A silver shoulder cover is needed for the rear left of a folding quadcopter. It hides the deck's edge and the rear arm's hinge. Datum: ground level, midway between the motors; x left, y rearward, z up, in mm.

- Inner neighbour: the top shell's spine, with half widths of 24.6 at y 0, 16.7 at 45 and 9.8 at 97. Its rim is at z 54.
- Front neighbour: the nose section, which ends at y -3.
- Below: a deck from z 45.5 to 46.7, its edge at x 26.3 near y 0 and about 36.5 at y 52.
- Fixing points: a seat at (17.7, 85, 48.3), screwed from below, and a boss top at (14.5, 32, 50.5), screwed from above before the shell goes on.
- Hinge at (36.3, 77.5), its collar up to z 48.3. The arm swings beneath at z 45.2.
- A flat 1.0 panel is glued in from below. Its visible corners are (23.6, 28), (34, 53.6), (27.6, 83.6), (21.6, 86.6), (21, 80) and (18.2, 68); it overlaps them by 0.85.
- Handled outdoors, dry. 50,000 a year.

Moulded ABS takes paint well, so the trim is a shell sprayed silver after moulding, with walls of 1.2 mm and a roof of 2.1 mm round the panel. Its lower edge stops at z 45.5, which leaves 0.3 mm over the swinging arm.

A winglet reaches out to x 44.7 to cover the hinge. Its two sloping facets meet in a ridge above the pivot, where the collar needs the height.

The front fixing point lies under the spine. A tab 5.2 mm wide and 1.2 mm thick therefore reaches in below the shell's rim, carried by a web from the trim's roof. The shell then hides its screw. At the rear a boss takes the screw from below. Its pilot hole is 6.2 mm deep, which leaves 1.3 mm of the painted roof over its end. A 7 mm hole would leave only 0.5 mm, too thin for a face that shows; the screw enters by only 4 mm.

The inner edge follows the spine and leans 3 degrees, so the two mould halves can shut along it. The panel's window is smaller than the panel, which leaves a lip to glue against. Along the spine the top steps down 0.9 mm, which leaves the roof 1.2 mm thick there.

The model, in CadQuery:

```python
"""Left trim."""

from math import acos, radians, sin, tan
import cadquery as cq

WALL = 1.2
DRAFT = 1.0
PIN_DRAFT = 0.6
PLAY = 0.1
SHUT_OFF = 3.0  # the lean of an edge along which one half of the mould shuts on the other
BLEND = 0.7
PILOT_D = 1.35
CLEAR_D = 1.9
BOSS_D = 3.8
WELL_FLOOR = 1.0
HEAD_ROOM = 1.8
DECK = 45.5
DECK_TOP = DECK + WALL
SEAT_TOP = DECK + HEAD_ROOM + WELL_FLOOR
WAIST_Y = -3.0
TAIL_Y = 97.0
SPINE_FRONT = [(10.2, -93), (11.5, -83), (15.4, -65.5), (21, -44), (25.8, -24), (28.3, -8)]
SPINE_REAR = [(28.3, -8), (24.6, 0), (22, 10), (19.3, 27), (16.7, 45), (14.8, 61), (12.6, 76), (9.8, TAIL_Y)]
TRIM = [(5, WAIST_Y + 0.15), (27.6, WAIST_Y + 0.15), (28.3, 28, 10), (38, 52.3, 2), (30, 91.5, 2), (20, TAIL_Y), (5, TAIL_Y)]
TRIM_FRAME = [(26.6, -6), (45, -6), (45, 100), (19.2, 100), (18.6, 81), (15.6, 69.5), (21, 26)]
WINDOW = [(23.6, 28), (34, 53.6), (27.6, 83.6), (21.6, 86.6), (21, 80), (18.2, 68)]
WINGLET = [(26, 66), (34.9, 66), (44.7, 78.5), (43.7, 83.5), (27.5, 94.8), (22, 90)]
TRIM_TOP = cq.Plane(origin=(38, 52, 55.2), xDir=(1, 0, -0.13), normal=(0.13, 0.035, 1))
WINGLET_TIP, WINGLET_SLOPES = (44, 80, 48.7), [(0.38, -0.14), (0.31, 0.09)]  # two facets that meet in a ridge: their fall along x and y
FRAME_RISE = 0.9
TRIM_SCREW, TRIM_TAB, TAB_HALF, TAB_WEB = (17.7, 85), (14.5, 32), 2.6, 20.2  # one screw from below, one from above through a tab under the spine
BOARD_Z = 50.5


def moved_in(points, insets):
    """The corners of an anticlockwise polygon, each drawn in by its inset."""
    out = []
    for k, (p, inset) in enumerate(zip(points, insets)):
        here = cq.Vector(*p[:2])
        before = (here - cq.Vector(*points[k - 1][:2])).normalized()
        after = (cq.Vector(*points[(k + 1) % len(points)][:2]) - here).normalized()
        out.append(here + cq.Vector(0, 0, 1).cross(before + after) * (inset / (1 + before.dot(after))))
    return out


def joined(arcs):
    """A closed wire through corners (one point) and arcs (three), with straight runs between."""
    edges = []
    for arc, following in zip(arcs, arcs[1:] + arcs[:1]):
        if len(arc) == 3:
            edges.append(cq.Edge.makeThreePointArc(*arc))
        edges.append(cq.Edge.makeLine(arc[-1], following[0]))
    return cq.Wire.assembleEdges(edges)


def corners(points):
    """A polygon of (x, y) or (x, y, corner radius)."""

    def wire(inset):
        spots, arcs = moved_in(points, [inset] * len(points)), []
        for k, (p, here) in enumerate(zip(points, spots)):
            if len(p) == 2:
                arcs.append([here])
                continue
            back = (spots[k - 1] - here).normalized()
            on = (spots[(k + 1) % len(spots)] - here).normalized()
            radius = max(p[2] + (inset if back.cross(on).z > 0 else -inset), 0.3)
            half = acos(back.dot(on)) / 2
            arcs.append([
                here + back * (radius / tan(half)),
                here + (back + on).normalized() * (radius / sin(half) - radius),
                here + on * (radius / tan(half)),
            ])
        return joined(arcs)
    return wire


def rect(x0, y0, x1, y1):
    return corners([(x0, y0), (x1, y0), (x1, y1), (x0, y1)])


def both(points):
    """The points and their mirror images across the craft's middle."""
    return [*points, *((-x, y) for x, y in points[::-1])]


def tapered(outline, z0, z1, inset=0.0, draft=DRAFT):
    low = outline(inset).moved(cq.Location((0, 0, z0)))
    high = outline(inset + abs(z1 - z0) * tan(radians(draft))).moved(cq.Location((0, 0, z1)))
    return cq.Workplane(obj=cq.Solid.makeLoft([low, high], True))


def above(plane, offset=0.0):
    return cq.Workplane(plane).workplane(offset=offset).rect(400, 400).extrude(100)


def spine(inset):
    half = [*SPINE_FRONT, *SPINE_REAR[1:]]
    spots, n, m = moved_in(both(half), [inset] * 2 * len(half)), len(SPINE_FRONT), len(half)
    runs = [spots[:n], spots[n - 1:m], spots[m - 1:m + 1], spots[m:2 * m - n + 1], spots[2 * m - n:], [spots[-1], spots[0]]]
    return cq.Wire.assembleEdges([cq.Edge.makeSpline(run) if len(run) > 2 else cq.Edge.makeLine(*run) for run in runs])


def trim_body(inset=0.0):
    """The left trim's skin, or with an inset the room under it."""
    fin = tapered(corners(WINGLET), DECK - inset, 60, inset)
    for fall_x, fall_y in WINGLET_SLOPES:
        slope = cq.Plane(origin=WINGLET_TIP, xDir=(1, 0, -fall_x), normal=(fall_x, fall_y, 1))
        fin = fin.cut(above(slope, -inset))
    skin = tapered(corners(TRIM), DECK - inset, 66, inset)
    skin = skin.cut(above(TRIM_TOP, -inset - FRAME_RISE * bool(inset)))
    if not inset:
        skin = skin.faces(">Z").edges().fillet(BLEND)
    return skin.union(fin)


def spine_way():
    return tapered(spine, DECK - 1, 66, -0.75, SHUT_OFF)


def over_tab():
    x, y = TRIM_TAB
    room = tapered(rect(x - TAB_HALF, y - TAB_HALF, 30, y + TAB_HALF), BOARD_Z, 70, -2 * PLAY, -SHUT_OFF)
    return tapered(spine, 70, BOARD_Z + WALL, -0.3, PIN_DRAFT).intersect(room)


def make_left_trim():
    within = trim_body(WALL / 2)
    valley = above(TRIM_TOP, -FRAME_RISE).cut(tapered(corners(TRIM_FRAME), 50, 64, -0.8, draft=8))
    trim = trim_body().cut(valley).cut(trim_body(WALL))

    # it steps over the deck
    step = cq.Workplane("XY", origin=(0, WAIST_Y - 1, DECK - 1)).box(
        TRIM[1][0] - WALL, 4, DECK_TOP + PLAY - (DECK - 1), centered=False
    )
    trim = trim.cut(step)

    # the pilot hole leaves the painted roof whole
    seat = cq.Workplane("XY", origin=(*TRIM_SCREW, SEAT_TOP))
    boss = seat.circle(BOSS_D / 2).extrude(60 - SEAT_TOP, taper=-DRAFT)
    pilot = seat.circle(PILOT_D / 2 + 0.02).extrude(6.2, taper=PIN_DRAFT)
    trim = trim.union(boss.intersect(within)).cut(pilot).cut(spine_way())

    # the tab under the spine
    x, y = TRIM_TAB
    tab = tapered(rect(x - TAB_HALF, y - TAB_HALF, TAB_WEB, y + TAB_HALF), BOARD_Z, 60, draft=-PIN_DRAFT)
    hole = cq.Workplane("XY", origin=(x, y, BOARD_Z)).circle(CLEAR_D / 2).extrude(WALL)
    trim = trim.union(tab.intersect(within)).cut(over_tab()).cut(hole)

    # the window, with a rebate behind it
    below = cq.Workplane(TRIM_TOP).workplane(offset=-WALL).rect(400, 400).extrude(-100)
    rebate = tapered(corners(WINDOW), 51, 62, -1.15).intersect(below)
    return trim.cut(tapered(corners(WINDOW), 53, 62, draft=-2)).cut(rebate)


result = make_left_trim()
```
